Work and vices of up to 500 N are clamped to this upper slide with M12 studs in 14 mm DIN 508 T-nuts; vice lugs take bolts 60 to 75 mm apart, and the clamping surface must be at least 270 x 125 mm and at most 30 mm above the way. Taking the way as z = 0, it runs along x in a 60 degree female dovetail 80 mm wide and 11 mm deep, on a saddle way 124 mm long with a 120 mm gib, its centre moving from 91.5 mm left to 88.5 mm right of the saddle's. Along the middle of the dovetail the saddle has a trough 42 mm wide, its floor at z = -18.5, and at z = -25.5 over the first 19 mm from the saddle's left end, where the table's end wall dips in. A feed screw at z = -3.5 turns in a 25 mm collar, 19 mm long, pressed into the left end and pulled outward by 700 N, while a fixed nut 22 mm wide, its top 11 mm above the screw with 10 mm corner radii, passes along underneath; 2,000 are needed a year.

I make it a cast iron sand casting, 305 x 140 mm and 27 mm high. At both ends of travel that length still covers the whole gib. Two T-slots 66 mm apart suit the vice. They are 19 mm deep, so a 16 mm T-nut stays below the surface and 8 mm of iron remains beneath.

The screw's channel is an arch of 14 mm radius. It clears the nut's rounded top by about 2.6 mm and leaves 10 mm of iron to each slot, where a square channel would cut into that neck. A round end wall, at least 20 mm thick, gives the collar's 19 mm shank its full length.

T-slots make the casting spring when it is clamped for milling, so ways, flanks and top are finished by grinding. A 2.8 mm high groove in each dovetail root lets the wheels run out. The top edges have 3 mm chamfers.

The model, in CadQuery:

```python
"""Table."""

from math import cos, radians, sin, tan
import cadquery as cq

DRAFT, CAST_R, BREAK = 1.5, 3, 0.3
TABLE_L, TABLE_W, TABLE_H, STEP_W, STEP_H, TABLE_CHAMFER = 305, 140, 27, 125, 8.5, 3
TABLE_AXIS, TABLE_BOSS_D, TABLE_BOSS_L, TABLE_BOSS_R, TABLE_LUG_D = -3.5, 32, 2.5, 2, 37
SLOT_PITCH, SLOT_W, SLOT_LIP, UNDERCUT_W, UNDERCUT_H = 66, 14, 10, 24, 9  # DIN 650 size 14 mouth and undercut; a DIN 508 M12 T-nut stays 2 below the top
DOVE_ANGLE, DOVE_W, DOVE_H, DOVE_LAND = 60, 80, 10, 0.5
RELIEF_W, RELIEF_H, RELIEF_SLOPE = 59, 3.5, 25
WAY_PLAY = 0.04
WHEEL_RUNOUT, WHEEL_ROOM = 0.5, 2.8  # a groove in each root of the table's dovetail clears the grinding wheels
CHANNEL_R = 14  # arched round the screw, it leaves 10 of iron to each T-slot
FLANK = 1 / tan(radians(DOVE_ANGLE))
COLLAR_SEAT = 25
WALL = 22
X_BOSS = -TABLE_L / 2 - TABLE_BOSS_L
UP = (True, True, False)


def rails(length):
    """The male dovetail along x, below its way at z = 0."""
    root = DOVE_W / 2 - WAY_PLAY
    tip = root + (DOVE_H - DOVE_LAND) * FLANK
    flank = [(tip, -DOVE_H), (tip, DOVE_LAND - DOVE_H), (root, 0)]
    relief = [(RELIEF_W / 2, RELIEF_H - DOVE_H), (RELIEF_W / 2 + RELIEF_H * tan(radians(RELIEF_SLOPE)), -DOVE_H)]
    section = relief + flank + [(-y, z) for y, z in (relief + flank)[::-1]]
    return (
        cq.Workplane("YZ")
        .polyline(section)
        .close()
        .extrude(length / 2, both=True)
        .edges("|X")
        .edges(">>Z[-2]")
        .fillet(CAST_R)
    )


def behind_wall(face, axis, d):
    """The space beyond the drafted inside of the end wall behind a boss."""
    inside = cq.Plane(
        origin=(face + WALL - 2, 0, axis - d / 2),
        xDir=(0, 1, 0),
        normal=(1, 0, -tan(radians(DRAFT))),
    )
    return cq.Workplane(inside).rect(2 * TABLE_W, 2 * TABLE_W).extrude(2 * TABLE_L)


def lug(start, face, axis, d):
    """The round end wall behind a boss, along x."""
    wall = cq.Workplane("YZ", origin=(start, 0, axis)).circle(d / 2).extrude(2 * WALL)
    return wall.cut(behind_wall(face, axis, d))


def channel(face, axis, d):
    """The screw's arched channel along x, open downward and at the far end."""
    side_y, side_z = CHANNEL_R * cos(radians(DRAFT)), axis + CHANNEL_R * sin(radians(DRAFT))
    foot_y, foot_z = side_y + d * tan(radians(DRAFT)), side_z - d
    pocket = (
        cq.Workplane("YZ", origin=(face, 0, 0))
        .moveTo(side_y, side_z)
        .lineTo(foot_y, foot_z)
        .lineTo(-foot_y, foot_z)
        .lineTo(-side_y, side_z)
        .threePointArc((0, axis + CHANNEL_R), (side_y, side_z))
        .close()
        .extrude(TABLE_L + 2 * WALL)
        .intersect(behind_wall(face, axis, d))
    )
    return pocket.faces("<X").edges("not <Z").fillet(CAST_R - 1)


slots = (
    cq.Workplane("XY", origin=(0, 0, TABLE_H - SLOT_LIP))
    .rarray(1, SLOT_PITCH, 1, 2)
    .rect(TABLE_L, SLOT_W)
    .extrude(SLOT_LIP)
)
undercuts = (
    cq.Workplane("XY", origin=(0, 0, TABLE_H - SLOT_LIP - UNDERCUT_H))
    .rarray(1, SLOT_PITCH, 1, 2)
    .rect(TABLE_L, UNDERCUT_W)
    .extrude(UNDERCUT_H)
)
wheel_grooves = (
    cq.Workplane("XY")
    .rarray(1, DOVE_W - 2 * WHEEL_RUNOUT + DOVE_H, 1, 2)
    .rect(TABLE_L, DOVE_H)
    .extrude(-WHEEL_ROOM)
)
boss = cq.Workplane("YZ", origin=(X_BOSS, 0, TABLE_AXIS)).circle(TABLE_BOSS_D / 2).extrude(TABLE_BOSS_L)

table = (
    cq.Workplane("XY", origin=(0, 0, STEP_H))
    .box(TABLE_L, TABLE_W, TABLE_H - STEP_H, centered=UP)
    .union(cq.Workplane("XY").box(TABLE_L, STEP_W, STEP_H, centered=UP))
    .cut(slots)
    .cut(undercuts)
    .faces(">Z")
    .edges()
    .chamfer(TABLE_CHAMFER)
    .union(rails(TABLE_L))
    .cut(wheel_grooves)
    .union(lug(-TABLE_L / 2, X_BOSS, TABLE_AXIS, TABLE_LUG_D))
    .union(boss)
)

# the root of the boss, on the end of the table
table = (
    table.edges("%CIRCLE")
    .filter(lambda e: abs(e.radius() - TABLE_BOSS_D / 2) < 1e-3 and abs(e.Center().x + TABLE_L / 2) < 1e-3)
    .fillet(TABLE_BOSS_R)
)

table = (
    table.cut(channel(X_BOSS, TABLE_AXIS, TABLE_LUG_D))
    .copyWorkplane(cq.Workplane("ZY", origin=(X_BOSS, 0, TABLE_AXIS)))
    .cskHole(COLLAR_SEAT, COLLAR_SEAT + 2 * BREAK, 90, depth=WALL + 1)
)

result = table
```
